Two of these levers, one on each side, hold a disposable tip in a pipette by its flange; that makes 16,000 a year. The tip snaps in from below and is let go when the carriage comes down.

Sizes in mm from the lever's 1.5 mm pivot pin, which lies 10.4 from the tip's axis; "out" is away from that axis.
- Flange: 22 across, 4.5 thick, underside 17.8 below the pivot, in a 22.3 bore. Load 25 N down per lever.
- Stop pin: 1.5, at 0.8 out and 7.9 below.
- Spring: 3 outside, 2.3 inside, pressing down with 2.1 N at 2.9 out, 2 above.
- Carriage nose: side face 2.1 in, lower edge rounded by 1, descending from 5.8 to 9 below.
- Piston lever's tail: lands on top of the pivot's hub, 2 above.
- Abutment: 22 across, rising to 11.2 below the pivot.
- Chassis slot: 7.3 wide; free space to 5.6 out.

Splashes and ethanol reach it.

A loaded hook must not open by itself. The hook reaches 1.2 mm under the flange, so the middle of its bearing face lies 10.4 mm from the tip's axis, straight below the pivot.

The leg beside the flange is 2.15 mm thick and 7 mm wide. At 25 N, acting 1.8 mm off its middle, it sees 25 × 1.8 / 5.4 + 25 / 15 = 10 MPa. Acetal carries that easily, slides on the pins without bushes and is not harmed by ethanol.

Below the hook a bevel lets the rising flange push the lever aside. Higher up, a heel with a 30° ramp stands in the nose's path. The nose moves the heel out by about 0.9 mm. The hook is over twice as far from the pivot and moves about 2.2 mm, 1 mm clear of the flange.

A 2.6 mm hole round the stop pin sets the closed position and leaves room to swing. A peg on the tail locates the spring. The profile is constant, so the mould parts through the middle and one tool serves both sides.

The part in OpenSCAD (millimetres):

```openscad
// Flange lever. About its pivot, which stands over the hook. The carriage's nose runs down the ramp on its inner edge.

$fn = 96;
eps = 0.01;

FLANGE_D = 22;
FLANGE_T = 4.5;
BORE_D = FLANGE_D + 0.3;
RING_TOP = 8.5;
HOOK_Z = 5.5;
HOOK_OVER = 1.2;
HEEL = [7.45, 16.45];
RAMP_ANGLE = 30;
ABUTMENT_T = 2;
ABUTMENT_LIFT = HOOK_Z + FLANGE_T + 0.1 - RING_TOP;  // a latched flange holds the abutment 0.1 under its stop
ABUTMENT_TOP = RING_TOP + ABUTMENT_T;
CHEEK_LOW = ABUTMENT_TOP + ABUTMENT_LIFT;
PIN_D = 1.5;
SPRING_PIN_RUN = 1.75;
STOP_HOLE = 2.6;
FLANGE_PIVOT = [10.4, 23.3];
FLANGE_STOP = [11.2, 15.4];
FLANGE_LEVER_W = 7;
FLANGE_HUB = 2;
FLANGE_SPRING_X = 13.3;
PEG_D = 2;
PEG_L = 1.5;
RAIL_OUT = 13.3;
NOSE = [16.6, 10.8];

x0 = FLANGE_PIVOT[0];
z0 = FLANGE_PIVOT[1];
leg = BORE_D / 2;
tip = FLANGE_D / 2 - HOOK_OVER;
back = RAIL_OUT;
cam = NOSE[0] / 2 + 0.3;
sole = CHEEK_LOW + 0.6;

edge = [
    [cam, z0],
    [cam, HEEL[1] + (cam - HEEL[0]) / tan(RAMP_ANGLE)],
    HEEL,
    [HEEL[0], HEEL[1] - 0.6],
    [cam - 0.1, HEEL[1] - 2],
    [cam - 0.1, sole],
    [leg, sole],
    [leg, HOOK_Z],
    [tip, HOOK_Z],
    [tip, HOOK_Z - 0.5],
    [leg + 0.1, 2.7],
    [back - 0.7, 2.7],
    [back, HOOK_Z],
    [back, 15],
    [back - 1, 18],
    [back - 1, z0 - 1.5],
    [FLANGE_SPRING_X + 1.6, z0],
    [FLANGE_SPRING_X + 1.6, z0 + FLANGE_HUB],
    [x0, z0 + FLANGE_HUB]
];

module profile() {
    difference() {
        union() {
            translate([-x0, -z0])
                polygon(edge);
            translate([0, 0.2])
                circle(FLANGE_HUB - 0.2);
        }
        circle(d = SPRING_PIN_RUN);
        translate([FLANGE_STOP[0] - x0 - (STOP_HOLE - PIN_D) / 2, FLANGE_STOP[1] - z0])
            circle(d = STOP_HOLE);
    }
}

module lever() {
    rotate([90, 0, 0])
        linear_extrude(FLANGE_LEVER_W, center = true)
            profile();
    translate([FLANGE_SPRING_X - x0, 0, FLANGE_HUB - eps])
        cylinder(d = PEG_D, h = PEG_L + eps);
}

lever();
```
